The tool face of a vacuum gripper takes the cup's pull and leads air from its port to pump, vent valve and sensor. Datum: tool face z = 0, port axis x = y = 0.

- Holds a brass G1/4 ring, 16 outside, z 3 to 11.5, with a groove 15 across at z 5 to 7.
- Seals on the cup nipple's O-ring: cord 2.5 on an 11.2 neck, z 0 to 3.
- A soft-rimmed screen, 11.4 x 1, is pressed in above the ring, up to z = 12.6.
- Four M4 inserts, 5 x 6, on a 46 circle, at 45° and every 90°.
- The shell's opening, 54.4 across, has a ledge inward to radius 25.8 that rests at z = 3. The ledge has a notch 15° wide at each M4 insert, for its boss. The shell's underside is at z = 2.
- Lid above: flat face at z = 8.5, with a dome of radius 11.3 and ceiling at 13.6. A peg in the dome's middle comes down to 12.6 and stops the screen. A 1.5 gasket lies between. Lid openings: (-19.5, 0), (-7, 20.7), (-7, -20.7), and a hole 8 across at (21, 0) for the exhaust hose.
- Lid screws 2.2 at (±13.2, ±10.8), tips at z = 2.2; hollow lid posts, bore 4, at (-16.5, -18.5) and (16.5, 18.5).
- Exhaust hose, bore 2.5, at (21, 0). A vent mesh, 5.8 x 0.4, is glued in under it, with its top at z = 1.8. It must breathe under a fitted cup holder.
- Loads: 45 N pull, 10 N sideways.
- 1,500 a year.

The face must stay flat under a gasket and grip a metal thread, so I mould it in PBT-GF30 round the brass ring. Only the plastic's shrinkage would keep a smooth, round ring from turning when a cup is screwed in or out. So I ask the ring's designer for a straight knurl on its outside, cut at pitch 1 and 0.3 deep, and the seat has the 50 ridges that fill it. A cup turned with 2 N m puts 255 N on their 98 mm² of flank, or 2.6 MPa. At 0.3 deep the knurl stays outside the 15.3 bore, so the mould's core shuts on whole brass. It cuts the groove's hold on the ring from 24 mm² to about 20, so the 45 N pull makes 2.3 MPa, which is little for PBT-GF30.

The duct walls are moulded on the inside, 2.2 thick, and end at z = 7.3. Bosses stop the lid at 8.5, so the gasket is squeezed from 1.5 to 1.2. The port's boss is 19.8 across and ends at 12.6, where a bore of 11.1 grips the screen. Air passes over it and down the 1.4 gap inside the dome.

A bore of 15.3 squeezes the nipple's ring by 18 %. The screw pilots stop 1.6 above the tool face, so they open no leak. Each screw bites 6.3 mm and takes about 11 N of the pull.

Two pegs of 3.7 enter the lid's hollow posts and locate it. The exhaust spigot is 3.2 across for the 2.5 hose. A channel 0.8 deep runs from its outlet to the rim, so a cup holder can't block it.

The holes for the M4 inserts are 4.6 across. At 5, the inserts' own width, they would leave no plastic to grip. The inserts are pressed in hot, so that the spare 0.2 all round flows into their knurl and they hold a cup holder.

The part in CadQuery (millimetres):

```python
"""Base. The tool face, which carries the vacuum ducts on its inside."""

from math import atan2, cos, degrees, hypot, radians, sin, tan
import cadquery as cq

BOSS_R = 27
BOSS_H = 2
DRAFT = 0.6
SLOPE = tan(radians(DRAFT))
EDGE = 0.3
PORT_DEPTH = 11.5
PORT_D = 16
SEAL_BORE = 15.3
SEAL_DEPTH = 3
PORT_GROOVE_Z = 2
KNURL_DEPTH, KNURL_COUNT = 0.3, 50  # straight knurl on the port insert's outside, pitch 1
PORT_L = PORT_DEPTH - SEAL_DEPTH
TOOL_PCD, TOOL_ANGLES = 46, (45, 135, 225, 315)
INSERT_D, INSERT_L, INSERT_GRIP = 5, 6, 0.4  # the holes are narrower than the inserts by the grip
EXHAUST_AT, EXHAUST_D, EXHAUST_DEPTH, EXHAUST_SLOT, EXHAUST_MOUTH = 21, 6, 1.8, 0.8, 8
EXHAUST_BOSS_D, EXHAUST_BOSS_TOP = 7.6, 4.4
NICK_ANGLE, NICK_W, NICK_DEPTH = 321, 1, 0.4  # nick in the rim of the bottom boss
CHASSIS_ANGLE = 45
BASE_T, BASE_TOP, TOOL_BOSS_D = 3, 8.5, 8.4
GASKET_T = 1.5
SQUEEZE = 0.3
GASKET_W = 3
GASKET_GAP = GASKET_T - SQUEEZE
DUCT_TOP = BASE_TOP - GASKET_GAP
PORT_BOSS_D = 19.8
PORT_BOSS_TOP = 12.6
SCREEN_SEAT_D = 11.1
CHAMBER_R, DUCT_WALL, WIDE_DUCT, NARROW_DUCT = 11.3, 2.2, 5.6, 3
INLET_AT, VENT_AT, SENSOR_AT = (-19.5, 0), (-7, 20.7), (-7, -20.7)
DUCTS = ((INLET_AT, WIDE_DUCT), (VENT_AT, NARROW_DUCT), (SENSOR_AT, NARROW_DUCT))
CARRIER_SCREWS = [(x, y) for x in (-13.2, 13.2) for y in (-10.8, 10.8)]
POSTS = [(x, y) for x in (-16.5, 16.5) for y in (-18.5, 18.5)]
POST_CORE_D = 4
PILOT = 1.8
BOSS_D = 4.8
BASE_FLOOR = 1.6
BARB_D = 3.2
BARB_BORE = 1.7
BARB_L = 4.6


def polar(r, angle):
    return (r * cos(radians(angle)), r * sin(radians(angle)))


def profile(*points):
    """A half section through (r, z) points."""
    return cq.Workplane("XZ").polyline(points).close()


def rod(points, d, z0, z1):
    """A plain cylinder between two heights, at each of the points."""
    return cq.Workplane("XY", origin=(0, 0, z0)).pushPoints(points).circle(d / 2).extrude(z1 - z0)


def post(points, d, z0, z1):
    """A drafted boss at each of the points: d across at z0, narrowing toward z1."""
    return cq.Workplane("XY", origin=(0, 0, z0)).pushPoints(points).circle(d / 2).extrude(z1 - z0, taper=DRAFT)


def barb(z0, z1):
    """A spigot for the exhaust hose, with its lead-in at z1."""
    r = BARB_D / 2
    return profile((0, z0), (r, z0), (r, z1 - 1), (r - 0.35, z1), (0, z1)).revolve()


def duct_slot(end, width, z):
    """The outline of one duct, from the port's axis to its end."""
    x, y = end
    return cq.Workplane("XY", origin=(x / 2, y / 2, z)).slot2D(hypot(x, y) + width, width, degrees(atan2(y, x)))


def duct_plan(grow, z):
    """The vacuum chamber round the port, with its ducts to pump, vent valve and sensor: a slab with its top at z."""
    plan = cq.Workplane("XY", origin=(0, 0, z)).circle(CHAMBER_R + grow).extrude(-1)
    for end, width in DUCTS:
        plan = plan.union(duct_slot(end, width + 2 * grow, z).extrude(-1))
    return plan


def port_outline():
    """The port insert's outside, with the groove by which the base grips it."""
    r = PORT_D / 2
    return [(r, 0), (r, PORT_GROOVE_Z), (r - 0.5, PORT_GROOVE_Z), (r - 0.5, PORT_GROOVE_Z + 2), (r, PORT_GROOVE_Z + 2), (r, PORT_L)]


base = profile((0, 0), (BOSS_R - EDGE, 0), (BOSS_R, EDGE), (BOSS_R, BASE_T), (0, BASE_T)).revolve()

duct_h = DUCT_TOP - BASE_T
base = base.union(
    duct_plan(DUCT_WALL, BASE_T).faces(">Z").wires().toPending().extrude(duct_h, combine=False, taper=DRAFT)
)

# the chamber and ducts are narrowest at the floor
inset = duct_h * SLOPE
base = base.cut(
    cq.Workplane("XY", origin=(0, 0, BASE_T)).circle(CHAMBER_R - inset).extrude(duct_h, taper=-DRAFT)
)
for end, width in DUCTS:
    base = base.cut(duct_slot(end, width - 2 * inset, BASE_T).extrude(duct_h, taper=-DRAFT))

base = base.union(post([(0, 0)], PORT_BOSS_D, BASE_T, PORT_BOSS_TOP))
base = base.cut(
    profile(
        (0, 0), (SEAL_BORE / 2 + 0.25, 0), (SEAL_BORE / 2, 0.7), (SEAL_BORE / 2, SEAL_DEPTH),
        *[(r, SEAL_DEPTH + z) for r, z in port_outline()],
        (SCREEN_SEAT_D / 2 + EDGE, PORT_DEPTH), (SCREEN_SEAT_D / 2, PORT_DEPTH + EDGE),
        (SCREEN_SEAT_D / 2, PORT_BOSS_TOP), (0, PORT_BOSS_TOP),
    ).revolve()
)

# ridges that fill the port insert's knurl and keep it from turning
ridge = KNURL_DEPTH + 0.1
ridge_body = cq.Workplane("XY").polyline([(0, 0), (ridge, -ridge), (ridge, ridge)]).close().extrude(PORT_L).val()
base = base.union(
    cq.Workplane("XY", origin=(0, 0, SEAL_DEPTH))
    .polarArray(PORT_D / 2 - KNURL_DEPTH, 0, 360, KNURL_COUNT)
    .eachpoint(lambda loc: ridge_body.moved(loc), useLocalCoordinates=True)
)

# pegs that clock the gasket
gasket_pegs = [(INLET_AT[0], side * (WIDE_DUCT / 2 + GASKET_W + 1.2)) for side in (-1, 1)]
base = base.union(post(gasket_pegs, 2, BASE_T, BASE_TOP - 0.2))

base = base.union(post(CARRIER_SCREWS, BOSS_D, BASE_T, BASE_TOP))

tools = [polar(TOOL_PCD / 2, a) for a in TOOL_ANGLES]
base = base.union(post(tools, TOOL_BOSS_D, BASE_T, BASE_TOP))
base = base.cut(rod(tools, INSERT_D - INSERT_GRIP, 0, INSERT_L + 1))
base = base.cut(
    profile(
        (BOSS_R, BASE_T), (BOSS_R + 1, BASE_T), (BOSS_R + 1, BASE_TOP), (BOSS_R - (BASE_TOP - BASE_T) * SLOPE, BASE_TOP)
    ).revolve()
)

base = base.cut(rod(CARRIER_SCREWS, PILOT, BASE_FLOOR, BASE_TOP))

# pegs that enter the lid's hollow posts
peg = POST_CORE_D - 0.3
base = base.union(rod([POSTS[0], POSTS[3]], peg, BASE_TOP, BASE_TOP + 1.7).faces(">Z").edges().chamfer(0.5))

exhaust = [(EXHAUST_AT, 0)]
base = base.union(rod(exhaust, EXHAUST_BOSS_D, BASE_T, EXHAUST_BOSS_TOP))
base = base.union(barb(EXHAUST_BOSS_TOP, EXHAUST_BOSS_TOP + BARB_L).translate((EXHAUST_AT, 0, 0)))
base = base.cut(rod(exhaust, EXHAUST_D, 0, EXHAUST_DEPTH))
base = base.cut(rod(exhaust, EXHAUST_D - 1.4, 0, BASE_T))
base = base.cut(rod(exhaust, BARB_BORE, 0, EXHAUST_BOSS_TOP + BARB_L))

# channel by which the exhaust leaves from under a cup holder
base = base.cut(
    cq.Workplane("XY")
    .polyline([
        (EXHAUST_AT, 0.2 - EXHAUST_D / 2), (BOSS_R, -EXHAUST_MOUTH / 2),
        (BOSS_R, EXHAUST_MOUTH / 2), (EXHAUST_AT, EXHAUST_D / 2 - 0.2),
    ])
    .close()
    .extrude(EXHAUST_SLOT)
)

base = base.cut(
    cq.Workplane("XY")
    .box(2 * NICK_DEPTH, NICK_W, 2 * BOSS_H)
    .translate((BOSS_R, 0, 0))
    .rotate((0, 0, 0), (0, 0, 1), NICK_ANGLE - CHASSIS_ANGLE)
)

result = base
```
